Between two iron walls swings a lever, 31 degrees in all and twice in each work cycle, and this part is its axle. Both walls have 12 mm bores; measured from the lever's middle, their inner faces lie 44 mm and their outer faces 59 mm to each side, and the lever brings a bronze bush of 12 mm bore, 10 mm long. The lever is worked through slots in its ends and leans 15.5 degrees at both ends of its swing, so it presses on the middle with up to (1178 + 736)/cos 15.5° = 1986 N one way and (1057 + 661)/cos 15.5° = 1783 N the other way. The axle must neither turn in the walls nor wander out, it must come out again for service, and 80 are needed a year.

One straight pin has to slide through two walls and a bush, yet sit fast at the end. It therefore has two diameters.

Most of its length is ground to 11.97 mm, which passes the far wall and runs free in the bush. Only the last stretch is 12.02 mm. It is pressed 12 mm deep into one wall, so the pin cannot turn, and it can be driven out again. A 2 mm neck parts the two diameters and gives the grinding wheel its run-out. Grooves for circlips lie just outside both walls, so the pin stays in even if the press fit loosens.

The 88 mm span decides the strength: 1986 N × 88/4 = 44 N m on 168 mm³ gives 260 MPa. C45 yields at about 340 MPa, so it would hold a single load, but the load reverses in every cycle, to 233 MPa the other way. That is about 246 MPa each way, and C45 endures only some 280 MPa, polished and without a notch. The pin is therefore made of 42CrMo4, quenched and tempered, which endures about 500 MPa.

The neck is worse off. The press fit holds its end stiff, so up to 33 N m reaches the neck's 11.5 mm: about 213 MPa each way, which sharp corners would raise by half or more, to 320 MPa. The neck is only a quarter of a millimetre deep, too shallow for a full radius of 0.5 mm in each corner, so it is one hollow of 2 mm radius. That raises the stress by about a third, to 280 MPa, against the steel's 500. Its life is still to be tested, above all at the edge of the press fit, where the pin can fret. The pin is turned, ground and blackened.

CAD program (CadQuery, mm):

```python
"""Lever pivot, of 42CrMo4, quenched and tempered."""

import cadquery as cq

HEAD_HALF = 56
PAD = 3
PIVOT_D = 12
PIVOT_HALF = HEAD_HALF + PAD
PIVOT_SEAT = 12
PIVOT_FITS = (PIVOT_D - 0.03, PIVOT_D + 0.02)  # free in the bush, tight in one wall
NECK = (11.5, 2)  # least diameter, and radius of the hollow: a sharp corner would start a crack


def turned(corners):
    """A section through corners (diameter, z), revolved about z."""
    points = [(d / 2, z) for d, z in corners]
    return cq.Workplane("XZ").polyline(points).close().revolve(360, (0, 0, 0), (0, 1, 0))


def shaft(steps, start=0, edge=0.5):
    """Diameters along z, each (diameter, where it ends), chamfered at both ends."""
    corners, z = [(0, start), (steps[0][0] - 2 * edge, start)], start + edge
    for d, end in steps:
        corners, z = corners + [(d, z), (d, end)], end
    return turned(corners[:-1] + [(d, z - edge), (d - 2 * edge, z), (0, z)])


d, seat = PIVOT_FITS
root, hollow = NECK
middle = PIVOT_HALF - PIVOT_SEAT - 1  # of the neck
pivot = shaft([(d, -PIVOT_HALF - 1.1), (11.5, -PIVOT_HALF), (d, middle), (seat, PIVOT_HALF),
               (11.5, PIVOT_HALF + 1.1), (seat, PIVOT_HALF + 4)], -PIVOT_HALF - 4)  # DIN 471 grooves
pivot = pivot.cut(cq.Workplane("XZ").moveTo(root / 2 + hollow, middle).circle(hollow).revolve(360, (0, 0, 0), (0, 1, 0)))

result = pivot
```
